At each turning seam of a robot's wrist, a silicone band keeps out dust and splashes. Silicone that rubs on metal grips and tears, so something must run between the two.

- The band is 66 mm outside when free, and about 67 mm once stretched over its 62 mm neck. It is 8.4 mm wide when free.
- Band and new part share an 8 mm gap, from the neck's shoulder to the flat end face of the next housing.
- That face turns at up to 180°/s. It is flat from 63.4 to 67.5 mm diameter.
- The band should end up squeezed by 0.7 to 1.2 mm, to press the seam shut.
- The part must stay free on the neck from 5 to 40 °C.
- 600 are needed a year.

Acetal slides on aluminium without grease and hardly swells in splashes, so a plain flat ring of it does the job. It is laser cut from 0.5 mm sheet, which needs no tool.

The thickness sets the squeeze: the band is left with 8 − 0.5 = 7.5 mm and gives up 0.9 of its 8.4 mm.

The outside is 66 mm. The stretched band stands about 0.5 mm proud of it all round, and there the ring's thickness holds it off the moving face. The bore is 62.3 mm. Cooling from 20 to 5 °C shrinks acetal on the aluminium neck by less than 0.1 mm, so the 0.3 mm of play remains free. The ring overlaps the moving face by 1.3 mm all round, and runs there at about 0.1 m/s.

The model, in build123d:

```python
"""Wrist slide ring."""

from types import SimpleNamespace as Sizes
from build123d import *

SLIP = 0.04
BAND_T = 2
SLIDE_T, SLIDE_PLAY = 0.5, 0.3  # at a joint the band presses a slide ring on the shell's face, which seals the seam
NECK_WALL = 3
GROOVE_DEPTH = 1.15
TIP_STEP = 0.8
SPIGOT_WALL = 6.5
LEDGE = 3.5


def coupling_sizes(d, screws):
    neck = d - 2 * BAND_T
    bore = neck - 2 * NECK_WALL
    seal = bore - TIP_STEP
    return Sizes(d=d, neck=neck, bore=bore, spigot=bore - SLIP, seal=seal, tip=seal - SLIP, passage=bore - 2 * LEDGE, hollow=bore - 2 * SPIGOT_WALL,
                 groove=seal - 2 * GROOVE_DEPTH, angles=[(k + 0.5) * 360 / screws for k in range(screws)])


NARROW = coupling_sizes(66, 6)


def slide_ring_outline(C):
    with BuildSketch() as outline:
        Circle(C.d / 2)
        Circle((C.neck + SLIDE_PLAY) / 2, mode=Mode.SUBTRACT)
    return outline.sketch


outline = slide_ring_outline(NARROW)
thickness = SLIDE_T

with BuildPart() as part:
    extrude(outline, thickness)

result = part.part
```
